Inside a robot's forearm, a belt pulley at the elbow end drives a reducer at the wrist end. Your part carries the torque between them, and cables pass through it.

Measured from its elbow end: the pulley has a 40 mm bore, its belt runs at 31 mm, and its inner end is at 48 mm. The pulley sits in the forearm's own bearing. The reducer's hub, also with a 40 mm bore, starts at 447.5 mm and accepts 22 mm of shaft. Both take 5 x 16 mm feather keys. A guide tube for the cables, 26 mm across, runs right through and turns slowly with the wrist; its free end needs a 25 x 32 x 4 bearing in your elbow end. The forearm's bore is 96 mm.

Torque peaks near 5 N m, at up to 3,640 rpm. The weight hangs far out on the arm. Yearly need: 300.

Five newton metres is little for a shaft this wide, so the guide tube and the speed set the sizes, and aluminium is enough. I take drawn 6061-T6 tube of 42 x 30 mm, turn only its ends and mill two keyways. The bore clears the guide tube by 2 mm all round.

Both ends are turned to 40 mm. The shoulders this leaves, at 48 and 447.5 mm, locate pulley and hub. The elbow end is opened to 31.98 mm for 4 mm, which grips the guide bearing's outer ring.

The keyways are 3 mm deep and leave 2 mm of wall. A key sees 5 / 0.02 = 250 N on about 33 mm2, or 8 MPa.

Even if it were held only at its very ends, 0.47 m apart, the tube's first bending speed would be about 28,000 rpm, over seven times what it runs at. It needs no bearing in the middle.

The part in OpenSCAD (millimetres):

```openscad
// Roll shaft. z runs toward the wrist; the elbow end, from which the brief measures, lies at z = 262.

$fn = 96;

PLAY = 0.03;  // taken off a spigot that slides into its bore
TIGHT = 0.02;  // a bearing's seat grips its ring by this
EDGE = 0.5;  // chamfer of turned edges
KEY_DEPTH = 3;  // DIN 6885, depth in the shaft of a key 5 wide
WAVE_32_END = 39.5;  // seat of the strain wave unit's flange to its input end
BELT_LINE = 23.25;  // motor's flange to the middle of its belt
J4_BEARING = [50, 65, 7];
GUIDE_BEARING = [25, 32, 4];
ELBOW_FRONT = 276;
ROOT_X = ELBOW_FRONT;
MOTOR_PLATE_SHEET = 6;
J4_MOTOR_X = ELBOW_FRONT - MOTOR_PLATE_SHEET;
J4_SEAT = 780;
J4_BELT_X = J4_MOTOR_X + BELT_LINE;
J4_BEARING_X = 303;

// the ends take the pulley and the hub, each on a key
J4_SHAFT_OD = 42;
J4_SHAFT_BORE = 30;
J4_SHAFT_END = 40;
J4_KEY = [5, 16];  // width, length

J4_SHAFT_X = ROOT_X - 14;
J4_HUB_START = -31;
J4_HUB_X = J4_SEAT - WAVE_32_END + J4_HUB_START;
J4_SHAFT_TIP = J4_HUB_X + 22;
J4_GUIDE_X = J4_SHAFT_X + GUIDE_BEARING[2];
J4_SHOULDER_X = J4_BEARING_X + J4_BEARING[2];
J4_KEYS_X = [J4_BELT_X, J4_HUB_X + 11];

// Chamfer of a shoulder between two diameters.
function shoulder_edge(d1, d2) = min(EDGE, abs(d1 - d2) / 6);

// Round-ended key seat in the +X side of the shaft.
module key_seat(shaft, key, middle) {
    width = key[0];
    length = key[1];
    for_ends = (length - width) / 2;
    hull()
        for (side = [-1, 1])
            translate([shaft / 2 - KEY_DEPTH, 0, middle + side * for_ends])
                rotate([0, 90, 0])
                    cylinder(d = width, h = KEY_DEPTH + 1);
}

// The shaft's wall, turned about z; every corner that stands out is chamfered.
module turned_shaft() {
    pulley_r = J4_SHAFT_END / 2 - PLAY;
    body_r = J4_SHAFT_OD / 2;
    hub_r = (J4_SHAFT_END - PLAY) / 2;
    guide_r = (GUIDE_BEARING[1] - TIGHT) / 2;
    bore_r = J4_SHAFT_BORE / 2;

    pulley_edge = shoulder_edge(2 * body_r, 2 * pulley_r);
    hub_edge = shoulder_edge(2 * body_r, 2 * hub_r);
    guide_edge = shoulder_edge(2 * guide_r, 2 * bore_r);

    rotate_extrude()
        polygon([
            // outside
            [pulley_r - EDGE, J4_SHAFT_X],
            [pulley_r, J4_SHAFT_X + EDGE],
            [pulley_r, J4_SHOULDER_X],
            [body_r - pulley_edge, J4_SHOULDER_X],
            [body_r, J4_SHOULDER_X + pulley_edge],
            [body_r, J4_HUB_X - hub_edge],
            [body_r - hub_edge, J4_HUB_X],
            [hub_r, J4_HUB_X],
            [hub_r, J4_SHAFT_TIP - EDGE],
            [hub_r - EDGE, J4_SHAFT_TIP],
            // bore
            [bore_r + EDGE, J4_SHAFT_TIP],
            [bore_r, J4_SHAFT_TIP - EDGE],
            [bore_r, J4_GUIDE_X + guide_edge],
            [bore_r + guide_edge, J4_GUIDE_X],
            [guide_r, J4_GUIDE_X],
            [guide_r, J4_SHAFT_X + EDGE],
            [guide_r + EDGE, J4_SHAFT_X]
        ]);
}

difference() {
    turned_shaft();
    for (x = J4_KEYS_X)
        key_seat(J4_SHAFT_END, J4_KEY, x);
}
```
